The supply bay of an RF generator cabinet needs a floor that carries its equipment and lets leaked cooling water fall into a tray below; 30 are needed a year. From the left front corner of the welded base frame, 1,770 x 1,250 mm (x right, y back), 60 mm posts fill the corners, a 40 x 60 mm post stands at (20,625), and level supports run front to back at x 0–60, 260–340, 860–940, 1410–1470 and 1710–1770. They have M6 threads at x 30/900/1740, y 90/1160, M12 threads under the transformer's bolts and a 14 mm hole under the post stud at (1445,520), and the floor meets transformer bolts M12 (300/900,610/1050); M6 (130/460/790,388), (822/1138,244/276); M5 (1225/1375,1140); M8 (1540,610/990), (1390,1070); M10 studs of a 60 kg choke (1280/1600,215/365) and of posts (1290,650/830/1010), (1130,830), (1340,450), (1395,650), (1445,520), (1540,1070), (1590,510), (1620,1030); 6.5 mm clips (670,110), (1350,110/140), (1670/1700,300/800); and a G3/4 float switch (1610,1160).

Forty-four fixings and possible leaks ask for a flat steel sheet. I use DX51D, already galvanised, laser-cut and tapped, so the equipment needs no nuts inside the base.

Its 4 mm gives an M10 stud 4 / 1.5 = 2.7 turns; 2 mm would give 1.3. Two choke studs stand 130 mm from a support in the 470 mm span and bring 294 N. That makes 294 x 130 x 340 / 470 = 27,600 N·mm, or 35 MPa if a strip 300 mm wide carries it.

The sheet is 1,746 x 1,118 mm. It passes between the corner posts with 6 mm a side and laps 48 mm onto each end support. Its corners are notched clear of the posts' welds, and a cut-out leaves 6 mm round the middle post. Six 30 mm holes, at x 450, 1,045 and 1,640 and y 190 and 1,000, drain a leak into the tray.

CAD program (build123d, mm):

```python
"""Supply floor.

The finished sheet's origin is the middle of its top face, z up: its x and y are the brief's less 885 and 625.
The places listed below count x from the frame's right end (the brief's x less 1770), y from its front and z from the ground.
"""

from build123d import *

RIGHT = (1, 0, 0)
BACK = (0, 1, 0)
FRONT = (0, -1, 0)
UP = (0, 0, 1)
DOWN = (0, 0, -1)
BOTH = (-1, 1)


def at(x, y, z, out=UP, along=None):
    """A place whose own z points out; on a wall its own y points up."""
    return Location(Plane((x, y, z), along or (RIGHT if out in (UP, DOWN) else Vector(UP).cross(Vector(out))), out))


def on(places, *offsets):
    """Each offset (a point or a place), taken from each of the places."""
    return [p * (o if isinstance(o, Location) else Pos(*o)) for p in places for o in offsets]


def own(places, spots):
    """The spots in the coordinates of a piece that stands at the first of the places."""
    return [places[0].inverse() * spot for spot in spots]


def spread(first, last, count):
    return [first + (last - first) * k / (count - 1) for k in range(count)]


def corners(wide, high, z=0):
    return [(i * wide / 2, j * high / 2, z) for i in BOTH for j in BOTH]


CLEAR = {2.5: 2.9, 3: 3.4, 4: 4.5, 5: 5.5, 6: 6.6, 8: 9, 10: 11, 12: 13.5, 16: 17.5}  # ISO 273, medium
G_BRANCH = 26.441
SUPPLY_L = 1770
DEPTH = 1250
FRAME_Z0 = 40
FRAME_Z1 = 1740
POST = 60
BASE_TUBE = (POST, 140, 4)
STILE_TUBE = (40, 60, 3)
LEFT_X = -SUPPLY_L
MID_Y = DEPTH / 2
SUPPLY_X = LEFT_X / 2
END_SPAN = DEPTH - 2 * POST
BASE_TOP, TOP_UNDER = FRAME_Z0 + BASE_TUBE[1], FRAME_Z1 - POST
IN = POST / 2
TRANSFORMER_X, TRANSFORMER_Y, SKID_GAUGE = -1170, 830, 600
CHOKE_X, CHOKE_Y = -330, 290
PLATE_Y, PLATE_T = 360, 3  # face of the switchgear plate
OSC_COOLER_X = 1000
SUPPLY_BEARER_XS = (TRANSFORMER_X - SKID_GAUGE / 2, TRANSFORMER_X + SKID_GAUGE / 2, CHOKE_X)
FLOOR_IN, FLOOR_GAP, SUPPLY_FLOOR_T, OSC_FLOOR_T = 12, 6, 4, 10
FLOOR_W = END_SPAN - 2 * FLOOR_GAP  # it slides in between the welded posts, and its corners are notched as much again
SUPPLY_DECK, OSC_DECK = BASE_TOP + SUPPLY_FLOOR_T, BASE_TOP + OSC_FLOOR_T
SUPPLY_FLOOR = [at(SUPPLY_X, MID_Y, SUPPLY_DECK)]
SUPPLY_FLOOR_SCREWS = [at(x, y, SUPPLY_DECK) for x in (LEFT_X + IN, SUPPLY_BEARER_XS[1], -IN) for y in (90, DEPTH - 90)]  # the skid bolts hold it too
DRAIN_D = 30
SUPPLY_DRAINS = [at(x, y, SUPPLY_DECK) for x in spread(-1320, -130, 3) for y in (190, 1000)]
LEAK_SWITCHES = [at(-160, 1160, SUPPLY_DECK), at(880, 1060, OSC_DECK)]  # each lifts straight out
TRAY_T = 1.5
PANEL_W = 840
PANEL_SEAM = 10
PANEL_XS = [SUPPLY_X + s * (PANEL_W + PANEL_SEAM) / 2 for s in BOTH]
DOOR_X = PANEL_XS[0]
PLATE_SCREW_XS = spread(-330, 330, 3)
PLATE_FOOT_SCREWS = [at(DOOR_X + x, PLATE_Y + 28, SUPPLY_DECK + PLATE_T) for x in PLATE_SCREW_XS]
HOUSED_GAUGE = 150
SKID_SIZE, SKID_HOLE_GAUGE = (80, 500, 20), 440
TRANSFORMER = [at(TRANSFORMER_X, TRANSFORMER_Y, SUPPLY_DECK)]
SKIDS = on(TRANSFORMER, *[(s * SKID_GAUGE / 2, 0, SKID_SIZE[2]) for s in BOTH])
SKID_BOLTS = on(SKIDS, *[(0, s * SKID_HOLE_GAUGE / 2, 0) for s in BOTH])
INSULATOR_H = 130
STACK_PITCH = 180
STACK_POSTS = [at(-480, TRANSFORMER_Y + k * STACK_PITCH, SUPPLY_DECK) for k in (-1, 0, 1)]
CAN_GAUGE = 380
CAN_FOOT_T = 4
FILTER_CAPACITOR = [at(-230, 800, SUPPLY_DECK)]
CAN_BOLTS = on(FILTER_CAPACITOR, *[(0, s * CAN_GAUGE / 2, CAN_FOOT_T) for s in BOTH])
SURGE_POST = [at(-180, 510, SUPPLY_DECK)]
BLEEDER_POST = [at(-325, 520, SUPPLY_DECK)]
DIVIDER = [at(-230, 1070, SUPPLY_DECK, UP, BACK)]
SHUNT = [at(-470, 1140, SUPPLY_DECK, UP, BACK)]
SHUNT_SCREWS = on(SHUNT, *[(0, s * HOUSED_GAUGE / 2, TRAY_T) for s in BOTH])
SUPPRESSOR = [at(-380, 1070, SUPPLY_DECK)]
LEAD_POSTS = [at(-640, TRANSFORMER_Y, SUPPLY_DECK), at(-430, 450, SUPPLY_DECK)]
TALL_POSTS = [at(-375, 650, SUPPLY_DECK), at(-150, 1030, SUPPLY_DECK)]
CLIP_HOLE = 6.5
EI_FEET = (320, 150)
CHOKE = [at(CHOKE_X, CHOKE_Y, SUPPLY_DECK + INSULATOR_H)]
CHOKE_POSTS = on(CHOKE, *corners(*EI_FEET, -INSULATOR_H))
SUPPLY_POSTS = STACK_POSTS + CHOKE_POSTS + BLEEDER_POST + SURGE_POST
COOLER_GAUGE = 316
COOLER_FOOT_T = 3
COOLERS = [at(-790, 260, SUPPLY_DECK), at(OSC_COOLER_X, 900, TOP_UNDER, DOWN, FRONT)]  # they blow along their own y
COOLER_BOLTS = on(COOLERS, *corners(COOLER_GAUGE, 32, COOLER_FOOT_T))
FEED_X, FEED_Y, BACK_X, BACK_Y = -70, 110, -100, 140  # the two runs on the supply bay's floor
HOSE_HOLDERS = ([at(x, y, SUPPLY_DECK) for x in (FEED_X, BACK_X) for y in (300, 800)]
                + [at(x, y, SUPPLY_DECK, UP, BACK) for x, y in ((-420, BACK_Y), (-420, FEED_Y), (-1100, FEED_Y))])
SUPPLY_FLOOR_HOLES = ((SUPPLY_FLOOR_SCREWS, CLEAR[6]), (SKID_BOLTS, CLEAR[12]), (HOSE_HOLDERS, CLIP_HOLE), (SHUNT_SCREWS, 5), (PLATE_FOOT_SCREWS + COOLER_BOLTS[:4], 6),
                      (CAN_BOLTS + SUPPRESSOR, 8), (SUPPLY_POSTS + DIVIDER + LEAD_POSTS + TALL_POSTS, 10), (SUPPLY_DRAINS, DRAIN_D), (LEAK_SWITCHES[:1], G_BRANCH))
STANDING, CUT = (Align.CENTER, Align.CENTER, Align.MIN), Mode.SUBTRACT


def rod(d, z0, z1, mode=Mode.ADD):
    with Locations((0, 0, z0)):
        Cylinder(d / 2, z1 - z0, align=STANDING, mode=mode)


def pierce(spots, d, z0, z1):
    """Holes along z under the spots, whichever way these face."""
    with Locations(*[(s.position.X, s.position.Y) if isinstance(s, Location) else s[:2] for s in spots]):
        rod(d, z0, z1, CUT)


def plate(wide, high, t, corner=3, centre=(0, 0), top=0, mode=Mode.ADD):
    with BuildSketch(Plane.XY.offset(top)) as outline:
        with Locations(centre):
            RectangleRounded(wide, high, corner)
    extrude(outline.sketch, -t, mode=mode)


def flat_panel(wide, high, t, place, holes):
    with BuildPart() as panel:
        plate(wide, high, t)
        for spots, d in holes:
            pierce(own(place, spots), d, -t, 0)
    return panel.part


def floor_panel(long, t, place, holes):
    with BuildPart() as floor:
        add(flat_panel(long - 2 * FLOOR_IN, FLOOR_W, t, place, holes))
        for post in corners(long, DEPTH):
            plate(2 * (POST + FLOOR_GAP), 2 * (POST + 2 * FLOOR_GAP), t, 4, post, mode=CUT)  # clear of the post's welds
    return floor.part


with BuildPart() as floor:
    add(floor_panel(SUPPLY_L, SUPPLY_FLOOR_T, SUPPLY_FLOOR, SUPPLY_FLOOR_HOLES))
    plate(2 * (STILE_TUBE[0] + FLOOR_GAP), STILE_TUBE[1] + 2 * FLOOR_GAP, SUPPLY_FLOOR_T, 4, (-SUPPLY_L / 2, 0), mode=CUT)  # round the end stile

result = floor.part
```
